A 1 kg touchscreen and an emergency stop share one arm that stands out level from a machine's bridge. Distances count from the bridge's face. The arm starts on a steel flange at 16 mm, to which it is welded. A 3 mm plate with the stop button closes its far end; the plate has a 60 mm round label, and the contacts reach 47 mm back from the label's face. The plate's lugs take M4 screws from below at 156 mm, 26 mm to either side. The screen swivels on an M8 stud at 120 mm, clamped from below by a knob with an 18 mm neck through a 14 mm sleeve. An M5 screw, 17 mm further out, must limit it to 15 degrees each way. The screen's lead needs an 18 mm hole on top at 45 mm. Allow for a 200 N push at the end. 200 a year.

A closed tube hides the leads and takes the button's contacts inside. I saw it from 80 × 60 × 3 mm S235 tube: 60 mm is the height of the label. Its length is 156 mm, so the end plate's outer face lies at 175 mm and the contacts stop 2 mm short of the swivel's sleeve.

A push of 200 N at the end gives 32 N m ÷ 15,100 mm³ = 2 MPa, so strength doesn't decide the wall.

Clamping the swivel through both walls would squeeze the tube. So the top has a 9 mm hole for the stud, but the bottom has one of 19 mm that lets sleeve and knob neck through. The sleeve then presses on the inside of the top wall alone.

The limit screw's tip runs in a 14 mm hole. It can move 4.5 mm either way at 17 mm radius, which is 15 degrees. The flange is welded on before painting.

CAD program (build123d, mm):

```python
"""Screen arm."""

from itertools import product as crossed
from build123d import *

X, Y, Z = Vector(1, 0, 0), Vector(0, 1, 0), Vector(0, 0, 1)
CUT = Mode.SUBTRACT
STANDING = (Align.CENTER, Align.CENTER, Align.MIN)
CLEAR = {3: 3.4, 4: 4.5, 5: 5.5, 6: 6.6, 8: 9, 10: 11}  # ISO 273 clearance holes
WALL = 5
TUBE_R = 8
CAP_T = 3
THIN_WALL = 3
THIN_R = 5
CAP_LUG_HOLE = 16
ARM_L = 175
ARM = (80, 60)
ARM_FLANGE_T = 6
ARM_PAD_T = 10
STOP_LUGS = (-26, 26)
SWIVEL_Y = -120
ARM_PORT_Y = -45
SWIVEL_LIMIT = (-17, 14)  # the limit screw's place from the stud and the diameter of its hole in the arm: 15 degrees each way


def grid(*axes):
    """Every point that the listed x, y and z values give."""
    return list(crossed(*[a if isinstance(a, (tuple, list)) else (a,) for a in axes]))


def facing(point, way, across=None):
    """The place at a point whose z axis runs along way."""
    way = Vector(way).normalized()
    across = Vector(across) if across is not None else Y if abs(way.X) > 0.9 else X
    return Plane(point, across - way * across.dot(way), way).location


def spots(points, way, on=Location()):
    return [on * facing(p, way) for p in points]


def front(y):
    """A sketch plane in x and z that extrudes toward -y."""
    return Plane.XZ.offset(-y)


def pegs(points, way, d, length, mode=Mode.ADD):
    with Locations(*spots(points, way)):
        Cylinder(d / 2, length, align=STANDING, mode=mode)


def holes(points, way, d, depth, sink=0):
    """Holes that start at the points, with a 90 degree countersink of diameter sink."""
    pegs(points, way, d, depth, CUT)
    if sink:
        with Locations(*spots(points, way)):
            Cone(sink / 2, d / 2, (sink - d) / 2, align=STANDING, mode=CUT)


def tube(plane, w, h, length, wall=WALL, r=TUBE_R):
    with BuildSketch() as section:
        RectangleRounded(w, h, r)
        RectangleRounded(w - 2 * wall, h - 2 * wall, r - wall, mode=CUT)
    extrude(plane * section.sketch, length)


ARM_PORT_D = 18

with BuildPart() as arm:
    tube(front(-ARM_PAD_T - ARM_FLANGE_T), ARM[0], ARM[1], ARM_L - ARM_PAD_T - ARM_FLANGE_T - CAP_T, THIN_WALL, THIN_R)
    holes([(0, SWIVEL_Y, ARM[1] / 2)], -Z, CLEAR[8], THIN_WALL)
    holes([(0, SWIVEL_Y, -ARM[1] / 2)], Z, 19, THIN_WALL)  # the knob and its sleeve pass here and clamp the top wall
    holes([(0, ARM_PORT_Y, ARM[1] / 2)], -Z, ARM_PORT_D, THIN_WALL)
    holes([(0, SWIVEL_Y + SWIVEL_LIMIT[0], ARM[1] / 2)], -Z, SWIVEL_LIMIT[1], THIN_WALL)  # the limit screw's tip runs in here
    holes(grid(STOP_LUGS, CAP_T + CAP_LUG_HOLE - ARM_L, -ARM[1] / 2), Z, CLEAR[4], THIN_WALL)

result = arm.part
```
